- Joins a fan's shaft to the steel cup that carries its blades and magnet.
- Datum: the fan's outlet face, z along the shaft.
- Shaft: 2.99 mm, ending at z 34.7.
- Cup: end plate from z 32.3 to 33.5, with a 7 mm hole.
- Above the plate: a 12.5 mm round recess, 1.5 mm deep, in the plastic hub.
- Below: a preload spring, 4.3 mm outside, pushes up with about 6 N and must find its seat at z 29. The bearing tube ends at z 25.
- Torque 20 N mm at 16,000 rpm; the cup must run true and never loosen.
- 60,000 a year.

A plate 1.2 mm thick cannot hold a shaft square, so the bush gives the shaft a longer grip. It runs from z 29 to 34.7, 5.7 mm in all. The bore is 2.97 mm, which makes a 0.02 mm press fit.

A disc 10.5 mm across and 1.2 mm thick lies on the plate and squares the cup to the shaft. It fits inside the hub's recess and ends level with the shaft. The 7 mm neck fills the plate's hole. Below the plate, metal is spread into a bead 8 mm across and 0.6 mm high, which clamps the plate against the disc.

The lower body is 6 mm across, and its end face is the spring's seat. I turn and ream it from C260 brass, which is ductile enough for the bead to be staked without cracking.

The part in CadQuery (millimetres):

```python
"""Bush. As staked: the neck's shoulder is spread to a bead under the yoke."""

import cadquery as cq

HUB_Z = (13.5, 35)
HUB_WALL = 1.5
YOKE_Z = (HUB_Z[0], HUB_Z[1] - HUB_WALL)
YOKE_T = 1.2
DISC_D, DISC_T = 10.5, 1.2
NECK_D, BEAD_D, BEAD_H, BUSH_D, BUSH_Z, BUSH_BORE = 7, 8, 0.6, 6, 29, 2.97
BREAK = 0.2

top, under = YOKE_Z[1], YOKE_Z[1] - YOKE_T

result = (
    cq.Workplane("XY", origin=(0, 0, BUSH_Z))
    .circle(BUSH_D / 2)
    .extrude(under - BEAD_H - BUSH_Z)
    .faces(">Z")
    .workplane()
    .circle(BEAD_D / 2)
    .extrude(BEAD_H)
    .faces(">Z")
    .workplane()
    .circle(NECK_D / 2)
    .extrude(top - under)
    .faces(">Z")
    .workplane()
    .circle(DISC_D / 2)
    .extrude(DISC_T)
    .faces(">Z")
    .workplane()
    .hole(BUSH_BORE)
    .faces(">Z")
    .edges()
    .chamfer(BREAK)
)
```
